- We need 400 a year of a piece that centres the contact socket in the vacuum-side jack of a coaxial feedthrough. It seals nothing.
- Datum: the jack's mouth, with depths running inward.
- Socket: 2.3 mm across, from 3.6 to 15.6 mm. It is slit into fingers as far as 11.6 mm, which spread 0.1 mm a side. Weld stitches at 15.6 mm fix it to a rod, which takes the plug's push.
- The socket shifts about 0.1 mm axially for each 100 K between rod and shield.
- Jack shell, fitted after this piece: 7.3 mm bore, end face at 13.2 mm.
- Shield tube: 9.0 mm bore from 13.2 mm to a ledge at 15.2 mm, then 7.9 mm.
- The plug's insulation reaches 10.7 mm deep, round a centre insulator of 4.7 mm at most.
- 5 kV DC from socket to shell and tube, at 1e-10 mbar; bakes at 450 °C.

The insulator seals nothing, so it is trapped. Its 8.95 by 1.95 mm collar lies between the shell's end and the tube's ledge, with 0.05 mm of play both ways.

Alumina insulates and bears the bake. The outside narrows towards the nose and the bore widens, so it can be pressed along its axis and fired. Firing strays by about 1%, or 0.09 mm on the collar, more than its play, so it is ground on a pin in the bore to keep the socket central.

The guide bore is 2.45 mm and starts where the slits end, so it guides the solid part of the socket. The back stops 0.45 mm short of the weld, so the rod can grow. Ahead of the guide, a 2.8 mm bore lets the fingers spread.

The 4.65 mm nose covers the socket's mouth by 0.5 mm. The weak place is the back's surface path, (7.9 − 2.45) / 2 = 2.7 mm, to be tested at 5 kV.

CAD program (OpenSCAD, mm):

```openscad
// Support insulator.

$fn = 96;

PLAY = 0.05;  // on the collar's diameter and on its length
EDGE = 0.2;
JACK_L = 11.2;
POCKET_DEPTH = 10.7;
NOSE_D = 4.65;  // the nose is 4.7 at most as fired
NOSE_DEPTH = 3.1;
SOCKET_DEPTH = 3.6;
SHELL_SEAT = 2;  // length of jack shell inside the shield tube
SHELL_L = JACK_L + SHELL_SEAT;
HEAD_D = 7;
INSULATOR_BORE = 2.8;  // as fired, the bore clears the spread fingers
SUPPORT_SEAT_D = 9;
SUPPORT_SEAT = 2;
GUIDE_BORE = 2.45;
SUPPORT_D = SUPPORT_SEAT_D - PLAY;
SUPPORT_END = SHELL_L + SUPPORT_SEAT - PLAY;
SLIT_L = 8;

module insulator() {
    rotate_extrude()
        polygon([
            // The floor of the jack's pocket, and the nose, in which the socket's fingers have room to spread.
            [INSULATOR_BORE / 2, NOSE_DEPTH],
            [NOSE_D / 2 - EDGE, NOSE_DEPTH],
            [NOSE_D / 2, NOSE_DEPTH + EDGE],
            [NOSE_D / 2, POCKET_DEPTH],
            [HEAD_D / 2, POCKET_DEPTH],
            [HEAD_D / 2, SHELL_L],
            // support
            [SUPPORT_D / 2, SHELL_L],
            [SUPPORT_D / 2, SUPPORT_END - EDGE],
            [SUPPORT_D / 2 - EDGE, SUPPORT_END],
            // guide bore, then the wider bore of the nose
            [GUIDE_BORE / 2 + EDGE, SUPPORT_END],
            [GUIDE_BORE / 2, SUPPORT_END - EDGE],
            [GUIDE_BORE / 2, SOCKET_DEPTH + SLIT_L],
            [INSULATOR_BORE / 2, SOCKET_DEPTH + SLIT_L]
        ]);
}

insulator();
```
